The nose of a washing drone is a tub full of electronics with a removable cover. Design the seal between them, for IP65 in spray, detergent and sun.

Sizes are in mm; x counts from the middle plane, y is negative toward the nose.

- The tub's rim runs from (0, -256) to (±135, -232), back to (±135, -101), and straight across at y -101. It is about 3 wide.
- The rim is level, but forward of y -232 it rises toward the nose at 30°.
- Along the back, two cable slots break the rim, each 21 wide at the top and centred at x ±118. A rubber wedge, slit for the cables, fills each slot up to the rim and can slide out of it toward the nose. The seal must hold the wedges down, yet they must still come out for service.
- The cover's edge is 2.4 wide, its outer face 0.3 outside the tub's at the sides and 1 at the nose, but 0.5 inside it at the back. Six screws inside the seal line pull it onto posts that stop it 3 above the rim, measured vertically.
- The cover is opened for service, so the seal must stay on the tub.
- Yearly need: 1,000.

The posts fix the closed gap at 3 mm, so the free height decides the squeeze. I choose 4 mm, which is pressed by a quarter. The height is measured vertically on the sloping nose as well, so the share stays the same there.

The band is 5 mm wide. That covers the 3 mm rim and the cover's 2.4 mm edge, with room to spare on the inside. It is one closed ring, with corners rounded 3 mm outside and 2 mm inside, so there is no butt joint to leak.

A flat ring cut from sheet would have to be bent at the foot of the slope, and would strain just where the rim changes direction. I therefore mould it to the rim's shape. Soft EPDM, about 30 Shore A, suits a thin plastic cover with only six screws. It is glued to the tub, but not to the two wedges, which must still come out. The ring bars their way up, so they are slid toward the nose from under it and then lifted. They are rubber too and give under the ring, so the squeeze over them is not sure to be a quarter; the spray test must look there first.

The model, in FreeCAD:

```python
"""Canopy gasket, the seal under the cover. z counts from the tub's underside; the level rim is at z = 96."""

from math import radians, tan
import FreeCAD as App
import Part
from FreeCAD import Vector

SIDE_X = 135
CORNER_Y = 232
NOSE_Y = -256
DECK, REAR_DECK, BROW_ANGLE = 96, 125, 30
TANK_BAY_Y = (-101, 42.5)
COVER_LAP = 0.3
GASKET_T = 4
GASKET_W = 5
COVER_X = SIDE_X + COVER_LAP


def both_sides(half):
    return [*half, *[(-x, y) for x, y in reversed(half) if x]]


def lean(length, angle):
    return length * tan(radians(angle))


def grown(points, by):
    """The anticlockwise polygon with each side moved outward."""
    corners = [Vector(x, y, 0) for x, y in points]
    normals = [(b - a).normalize().cross(Vector(0, 0, 1)) for a, b in zip(corners, corners[1:] + corners[:1])]
    moved = [p + (m + n) * (by / (1 + m.dot(n))) for p, m, n in zip(corners, normals[-1:] + normals, normals)]
    return [(p.x, p.y) for p in moved]


def prism(points, height, radius):
    """A polygon extruded up from z = 0, its upright edges rounded."""
    corners = [Vector(x, y, 0) for x, y in points]
    solid = Part.Face(Part.makePolygon(corners + corners[:1])).extrude(Vector(0, 0, height))
    upright = [e for e in solid.Edges if e.BoundBox.ZLength > height / 2]
    return solid.makeFillet(radius, upright)


FAR = 400


def deck_layer(thickness):
    """The layer that lies on the tub's rim, which rises toward the nose. The step up at y 48 lies behind this seal."""
    line = [(-FAR, DECK + lean(FAR - CORNER_Y, BROW_ANGLE)), (-CORNER_Y, DECK), (0, DECK)]
    points = [Vector(-FAR, y, z) for y, z in line]
    points += [Vector(-FAR, y, z + thickness) for y, z in reversed(line)]
    return Part.Face(Part.makePolygon(points + points[:1])).extrude(Vector(2 * FAR, 0, 0))


rim = both_sides([(0, NOSE_Y - 1), (COVER_X, -CORNER_Y - 1), (COVER_X, TANK_BAY_Y[0])])
ring = prism(rim, REAR_DECK, 3).cut(prism(grown(rim, -GASKET_W), REAR_DECK, 2))

result = ring.common(deck_layer(GASKET_T))
Part.show(result)
```
